- Outer cloth of a padded hip belt that carries the two pivots of a worn lifting aid; it covers the layers and takes the scuffing.
- Datum: the pivot axis on each side. The belt's outside lies 186 mm left and right of the middle and 130 mm behind the axes, with 85 mm corner radii.
- On each axis a 43 mm round hub passes through. A metal tab 52 mm wide, centred 16 mm above the axis, slants out through the cloth 24 to 34 mm behind it.
- It covers stiffeners 84 mm high from 54 mm behind the axes, and 16 mm high at their front ends, 60 mm ahead.
- Front straps of 38 mm webbing are sewn on from 34 mm ahead of the axes forward, and are drawn by hand.
- Webbing outside it carries the pivots' pull of up to 290 N.
- Binding tape laps 6 mm over every outer edge.
- Rain, sweat, -10 to +40 °C. 300 a year.

The shell has to wrap three sides of the hips and let hub and tab through, while the webbing carries the large pull. One layer of 1 mm nylon canvas is enough. It bends only one way at each corner, so it is cut flat in one piece, about 710 mm long, with no seam at the corners.

It is 107 mm high across the back, which covers the stiffeners, and narrows to 36 mm at the wing ends, where only the 38 mm strap carries on. The ends have 14 mm corner radii that the tape can follow.

Each side has a 44 mm hole for the hub and a 19 × 53 mm opening for the slanting tab, both with 0.5 mm of room at the sides. They run into one another, so they are cut as one outline. Under 5 mm of cloth is left above the tab at the narrowest place; the binding tape covers that strip and holds it.

CAD program (CadQuery, mm):

```python
"""Belt shell."""

import math
import cadquery as cq

CLOTH = 1
BELT_HALF, BELT_BACK, BELT_CORNER = 186, 130, 85
BELT_WING = -76
BELT_EDGES = [(0, -6, 30), (20, -21, 40), (51, -36, 46), (92, -53, 47), (130, -52, 53), (220, -52, 55)]  # from a wing's end: lower edge, upper edge
BELT_STRAP_Z = 16
PLATE_OUTLINE = [(-34, -24), (0, -38), (22, -38), (22, 42), (-34, 34)]
TAB_WIDTH = 52
HUB_D = 43


def sin(angle):
    return math.sin(math.radians(angle))


def cos(angle):
    return math.cos(math.radians(angle))


def draped(cloth):
    """The solid of a piece of cloth: (runs, thickness), each run (cuts, curvature) a flat (curvature 0) or a roll."""
    runs, t = cloth

    def corners(cut):
        a, b, normal = cut  # a straight line across the cloth at mid thickness
        half = normal * (t / 2)
        return [a + half, b + half, b - half, a - half]

    faces = [
        cq.Face.makeFromWires(cq.Wire.makePolygon(corners(cut), close=True))
        for cut in (runs[0][0][0], runs[-1][0][-1])
    ]
    for cuts, curvature in runs:
        lines = [list(line) for line in zip(*map(corners, cuts))]
        rails = [cq.Edge.makeSpline(line, parameters=list(range(len(line)))) for line in lines]
        for k in range(4):
            n = (k + 1) % 4
            if k in (0, 2) and not curvature:
                start, end = (cq.Edge.makeLine(lines[k][i], lines[n][i]) for i in (0, -1))
                faces.append(cq.Face.makeFromWires(cq.Wire.assembleEdges([start, rails[k], end, rails[n]])))
            else:
                faces.append(cq.Face.makeRuledSurface(rails[k], rails[n]))
    return cq.Solid.makeSolid(cq.Shell.makeShell(faces))


def track(corners):
    """A rounded polyline (x, y, radius) as stretches: (from, to, start point, heading, curvature)."""
    points = [cq.Vector(x, y, 0) for x, y, _ in corners]
    stretches, run, here = [], 0, points[0]
    for k in range(1, len(points)):
        way, radius = (points[k] - points[k - 1]).normalized(), corners[k][2]
        onward = points[k + 1] - points[k] if radius else way
        turn = math.atan2(way.cross(onward).z, way.dot(onward))
        setback = radius * math.tan(abs(turn) / 2)
        straight = (points[k] - here).dot(way) - setback
        for length, start, curvature in (
            (straight, here, 0),
            (radius * abs(turn), here + way * straight, math.copysign(1 / (radius or 1), turn)),
        ):
            if length > 1e-6:
                stretches.append((run, run + length, start, way, curvature))
                run += length
        here = points[k] + onward.normalized() * setback
    return stretches


def girth(corners):
    return track(corners)[-1][1]


def along(stretch, u):
    """Point and right-hand normal at the length u of a track."""
    start, _, point, way, curvature = stretch
    right, turn = cq.Vector(way.y, -way.x, 0), (u - start) * curvature
    if not curvature:
        return point + way * (u - start), right
    normal = right * math.cos(turn) + way * math.sin(turn)
    return point + (normal - right) * (1 / curvature), normal


def edges_at(rows, u):
    """Both edges at u, on smooth curves through the rows (u, one edge, the other) that never overshoot."""
    u = min(max(u, rows[0][0]), rows[-1][0])
    k = max(i for i in range(len(rows) - 1) if rows[i][0] <= u)
    step = rows[k + 1][0] - rows[k][0]
    f, found = (u - rows[k][0]) / step, []
    for column in (1, 2):
        rates = [(b[column] - a[column]) / (b[0] - a[0]) for a, b in zip(rows, rows[1:])]
        slopes = [rates[0], *(2 * p * q / (p + q) if p * q > 0 else 0 for p, q in zip(rates, rates[1:])), rates[-1]]
        found.append(
            (1 - f) ** 2 * ((1 + 2 * f) * rows[k][column] + f * step * slopes[k])
            + f * f * ((3 - 2 * f) * rows[k + 1][column] + (f - 1) * step * slopes[k + 1])
        )
    return found


def panel(corners, rows, lift, t, rounding):
    """Shaped cloth that stands on a track, from lift to lift + t to the right of it, with its four corners rounded."""
    first, last, middle = rows[0][0], rows[-1][0], lift + t / 2
    runs = []
    for stretch in track(corners):
        low, high = max(stretch[0], first), min(stretch[1], last)
        marks = [low, *(u for u in (first + rounding, last - rounding) if low + 0.5 < u < high - 0.5), high]
        for start, end in zip(marks, marks[1:]):
            count, cuts = max(8, round((end - start) / 5)), []
            for k in range(count + 1):
                f = k / count
                if start == first:
                    f = 1 - cos(90 * f)
                elif end == last:
                    f = sin(90 * f)
                u = start + (end - start) * f
                inside = min(max(min(u - first, last - u), 0), rounding)
                trim = rounding - math.sqrt(inside * (2 * rounding - inside))
                (point, normal), (bottom, top) = along(stretch, u), edges_at(rows, u)
                a, b = (point + normal * middle + cq.Vector(0, 0, z) for z in (bottom + trim, top - trim))
                cuts.append((a, b, normal))
            runs.append((cuts, stretch[4]))
    return runs, t


TAB_ROOT = PLATE_OUTLINE[2][0] + 2
BELT = [(BELT_WING, -BELT_HALF, 0), (BELT_BACK, -BELT_HALF, BELT_CORNER), (BELT_BACK, BELT_HALF, BELT_CORNER), (BELT_WING, BELT_HALF, 0)]


def belt_layer(depth, t):
    return panel(BELT, BELT_EDGES + [(girth(BELT) - u, low, high) for u, low, high in BELT_EDGES[::-1]], -depth - t, t, 14)


def punched(cloth, holes):
    """A layer of the belt with the same holes in both wings."""
    return cq.Workplane(obj=draped(cloth)).cut(holes)


def belt_shell():
    return belt_layer(0, CLOTH)


strap_hole = (
    cq.Workplane("XY")
    .box(19, 2 * (BELT_HALF + 1), TAB_WIDTH + 1)
    .edges("|Y")
    .fillet(1)
    .translate((TAB_ROOT + 4, 0, BELT_STRAP_Z))
)
holes = (
    cq.Workplane("XZ", origin=(0, BELT_HALF + 1, 0))
    .circle(HUB_D / 2 + 0.5)
    .extrude(2 * (BELT_HALF + 1))
    .union(strap_hole)
)

result = punched(belt_shell(), holes)
```
